- Non-return valve for a robotic pool cleaner. Two let dirty water up into the debris tub and hold the dirt when the pump stops. A third, under the tub, opens downward to drain it when lifted.
- Opening to cover: 50 × 20 mm, corner radius 4. At the inlets it has a flat seat 2.4 mm wide all round.
- Fixing points, from the opening's centre: two round spigots at 16 mm left and right and 19 mm behind, 5.8 across and 1.3 high. A 9 mm washer is screwed down on each.
- Must swing open about 35° on a gentle flow, and close by itself.
- Shut, it holds up to 80 mm of water, about 0.8 N.
- Chlorinated water, sand, leaves.
- Needed: 300,000 a year.

A flap that bends needs no hinge pin for sand to jam. EPDM stands chlorinated water, and a flat part in this number is die-cut from sheet.

The sheet is 1.5 thick. Under a washer that stops on the 1.3 spigot it is squeezed by 0.2, or 13%: enough to grip, and the screw can't crush it further. The 0.8 N of water is spread over a span of only 20 mm.

The blade measures 57 × 27, so it overlaps the opening by 3.5 all round and still covers the 2.4 seat if it sits a little askew. Two rounded ears, 12.4 wide, reach back to the spigots, with 6.0 holes. Between them the rubber is cut away, but that eases the bending only a little: the washers leave just 1 mm of each ear free, so the flap bends mostly in the blade, across its full 57. A weak flow therefore lifts it only if the rubber is soft. In 40 Shore A, at about 1.7 MPa, 35° takes some 0.15 N, and the pump's 3500 L/h, shared by two inlets, pushes each flap with about 0.2 N. 60 Shore A would take twice as much, so the sheet must be ordered in 40 Shore A. The outline is symmetrical, so either face can lie on the seat.

The model, in FreeCAD:

```python
"""Flap."""

import FreeCAD as App
import Part
from FreeCAD import Vector

MOUTH_L = 50
MOUTH_W = 20
FLAP_T = 1.5
FLAP_LAP = 3.5
FLAP_SCREWS = [(-16, 19), (16, 19)]
SPIGOT_D = 5.8


def screw_tab(u, v):
    r = (SPIGOT_D + 6.6) / 2
    low_left = Vector(u - r, v - 6, 0)
    low_right = Vector(u + r, v - 6, 0)
    right = Vector(u + r, v, 0)
    top = Vector(u, v + r, 0)
    left = Vector(u - r, v, 0)
    wire = Part.Wire([
        Part.makeLine(low_left, low_right),
        Part.makeLine(low_right, right),
        Part.Arc(right, top, left).toShape(),
        Part.makeLine(left, low_left),
    ])
    return Part.Face(wire).extrude(Vector(0, 0, FLAP_T))


length = MOUTH_L + 2 * FLAP_LAP
width = MOUTH_W + 2 * FLAP_LAP
flap = Part.makeBox(length, width, FLAP_T, Vector(-length / 2, -width / 2, 0))
corners = [e for e in flap.Edges if e.BoundBox.ZLength > FLAP_T / 2]
flap = flap.makeFillet(5, corners)

flap = flap.multiFuse([screw_tab(u, v) for u, v in FLAP_SCREWS]).removeSplitter()
for u, v in FLAP_SCREWS:
    flap = flap.cut(Part.makeCylinder(SPIGOT_D / 2 + 0.1, FLAP_T + 2, Vector(u, v, -1)))

result = flap
Part.show(result)
```
